Four spray heads on a robot's deck cool it near a fire. This pipe hangs under the deck and feeds them. Datum: the axis of the cannon's pedestal, x to the left, y to the rear; the pipe's axis lies 35 mm below the deck's underside.
- Heads at (±115, -394) and (±115, 118), on 9.8 mm spigots from above.
- Feed at (0, 188), 14.8 mm spigot from above. Drain at (115, 128), 12 mm pipe from below.
- Deck and pipe are lowered together over the pedestal, 234 mm across.
- A hatch, x = ±113, y = -347 to -137, must stay free for batteries.
- Nothing ahead of y = -416 or beyond x = ±159; a plate lies 12 mm below the pipe's axis.
- 2.3 L/s in all; 8 bar, proof 12. Wet, then stored in frost.
- 100 a year.

A closed loop isn't needed: a U with its cross leg at the rear reaches the feed and all four heads, and its open front ends are simply plugged. It is bent flat from one 304 tube, 20 × 2 mm, which leaves 2 mm above the plate below. Each leg carries half the flow, 5.7 m/s in the 16 mm bore.

Straight legs at x = ±115 would cover the hatch's edge and hit the pedestal on the way down. So each leg bows out to x = ±131 between the heads. That leaves 242 mm between the tubes along most of the hatch and about 2 mm to the pedestal at the closest point. All bends have the same 40 mm radius, two diameters.

The branch holes are drilled after bending, 0.2 mm over their spigots, for welding. The drain leaves from the underside, so the level pipe can run empty before it freezes.

The model, in CadQuery:

```python
"""Spray ring. The pedestal's axis stands at x = 0, y = PAN_Y, so y reads 482 more than in the brief; z = 0 is the pipe's axis."""

import cadquery as cq

SIDES = (1, -1)
SPRAY_X = 115
SPRAY_Y = (88, 600)
RING_D, RING_WALL, RING_R, RING_Y, RING_BOW, RING_BOW_Y = 20, 2, 40, (72, 670), 16, (150, 578)
SPRAY_STUB, FEED_STUB = (7, 9.8, 12), (13, 14.8, 18)  # bore, spigot and neck
SPRAY_FEED = (0, RING_Y[1])
DRIP = (SPRAY_X, 345)
DRIP_Y = 610
DRIP_D = 12
PAN_Y = 482
RING_SPLAY = RING_BOW / (RING_BOW_Y[0] - SPRAY_Y[0])
RING_SIDE = [(SPRAY_X - RING_SPLAY * (SPRAY_Y[0] - RING_Y[0]), RING_Y[0]), (SPRAY_X + RING_BOW, RING_BOW_Y[0]), (SPRAY_X + RING_BOW, PAN_Y),
             (SPRAY_X, RING_BOW_Y[1]), (SPRAY_X, RING_Y[1])]
RING_PATH = RING_SIDE + [(-x, y) for x, y in RING_SIDE[::-1]]

SPRINKLERS = [(s * SPRAY_X, y) for y in SPRAY_Y for s in SIDES]
RING_HOLES = [(SPRINKLERS, RING_D / 2, SPRAY_STUB[1] + 0.2, -6), ([SPRAY_FEED], RING_D / 2, FEED_STUB[1] + 0.2, -8),
              ([(DRIP[0], DRIP_Y)], -RING_D / 2, DRIP_D + 0.2, 6)]

path = cq.Wire.makePolygon([cq.Vector(x, y, 0) for x, y in RING_PATH]).fillet(RING_R)
ring = (
    cq.Workplane(cq.Plane(origin=(*RING_PATH[0], 0), xDir=(0, 0, 1), normal=(RING_SPLAY, 1, 0)))
    .circle(RING_D / 2)
    .circle(RING_D / 2 - RING_WALL)
    .sweep(path)
)
for points, z, d, depth in RING_HOLES:
    ring = ring.cut(cq.Workplane("XY", origin=(0, 0, z)).pushPoints(points).circle(d / 2).extrude(depth))

result = ring
```
